An absolute encoder reads a glass disc and a ring magnet at the rear end of a motor shaft; this part carries both and must turn without play at up to 5,000 rpm and about 100 °C.

Distances run rearward from the shaft's shoulder. The shaft ends in a 1:10 taper, 8 mm across at the shoulder and 5.2 mm long, with an M3 thread, 8 mm deep, in its end. The disc is 26 mm outside with a 12 mm hole and 1 mm thick, and its rear face belongs at 6.7 mm. The magnet, 12 x 8 x 3 mm and magnetised across, ends at 9.8 mm inside a circuit board's 13.5 mm bore; nothing may stand out behind it. The magnet's field must not be shunted. 50,000 are needed a year.

Stainless 303 is non-magnetic and cuts freely, so I turn the hub from bar. The disc's land is cut while the hub is held on a diameter that was turned together with the taper, which keeps it true to the shaft.

The bore repeats the 1:10 taper and is 5 mm deep. The face stops 0.6 mm short of the shaft's shoulder and the bore's floor 0.4 mm short of its end, so the screw always pulls the cone tight.

A 17 mm flange, 1.5 mm thick, supports the disc. The 11.95 mm land leaves 0.05 mm in the disc's hole, enough to push its track true before the glue sets. The magnet sits on a 7.9 mm nose, 3 mm long. Inside the nose a 6 mm pocket swallows an M3 cap head, which ends level with the magnet. The M3 x 8 screw passes a 1.2 mm web and reaches 6.4 mm into the shaft's end.

CAD program (build123d, mm):

```python
"""Encoder hub. Its z runs rearward from its front face, which lies 0.6 mm behind the shaft's shoulder."""

from build123d import *

LEAD_IN = 0.3
M3_CLEAR = 3.4
STUB_D = 8
STUB_Z = -76.2
STUB_TAPER = 1 / 10
HUB_D, HUB_BORE_L, HUB_CLEAR = 11.95, 5, 0.6
HUB_Z = STUB_Z - HUB_CLEAR
HUB_FLANGE_D, HUB_FLANGE_AT, HUB_FLANGE_T = 17, 3.6, 1.5
HUB_NOSE_D, HUB_NOSE_AT, HUB_POCKET_D = 7.9, 6.2, 6
TURN_MAGNET = (12, 8, 3)
HUB_L = HUB_NOSE_AT + TURN_MAGNET[2]


def cone(z):
    """The diameter of the shaft's taper, and of the hub's bore, at z on the motor's axis, which runs forward; the shaft's shoulder is at STUB_Z."""
    return STUB_D - (STUB_Z - z) * STUB_TAPER


def half_section(*points):
    """A face through (diameter, z) points, to be revolved about z."""
    with BuildSketch(Plane.XZ) as section:
        with BuildLine():
            Polyline(*[(d / 2, z) for d, z in points], close=True)
        make_face()
    return section.sketch


seat = HUB_FLANGE_AT + HUB_FLANGE_T
with BuildPart() as hub:
    revolve(half_section(
        (cone(HUB_Z) + 2 * LEAD_IN, 0), (HUB_D, 0), (HUB_D, HUB_FLANGE_AT), (HUB_FLANGE_D, HUB_FLANGE_AT), (HUB_FLANGE_D, seat), (HUB_D, seat),
        (HUB_D, HUB_NOSE_AT - LEAD_IN), (HUB_D - 2 * LEAD_IN, HUB_NOSE_AT), (HUB_NOSE_D, HUB_NOSE_AT), (HUB_NOSE_D, HUB_L - LEAD_IN),
        (HUB_NOSE_D - 2 * LEAD_IN, HUB_L), (HUB_POCKET_D, HUB_L), (HUB_POCKET_D, HUB_NOSE_AT), (M3_CLEAR, HUB_NOSE_AT),
        (M3_CLEAR, HUB_BORE_L), (cone(HUB_Z - HUB_BORE_L), HUB_BORE_L), (cone(HUB_Z - LEAD_IN), LEAD_IN)), Axis.Z)

result = hub.part
```
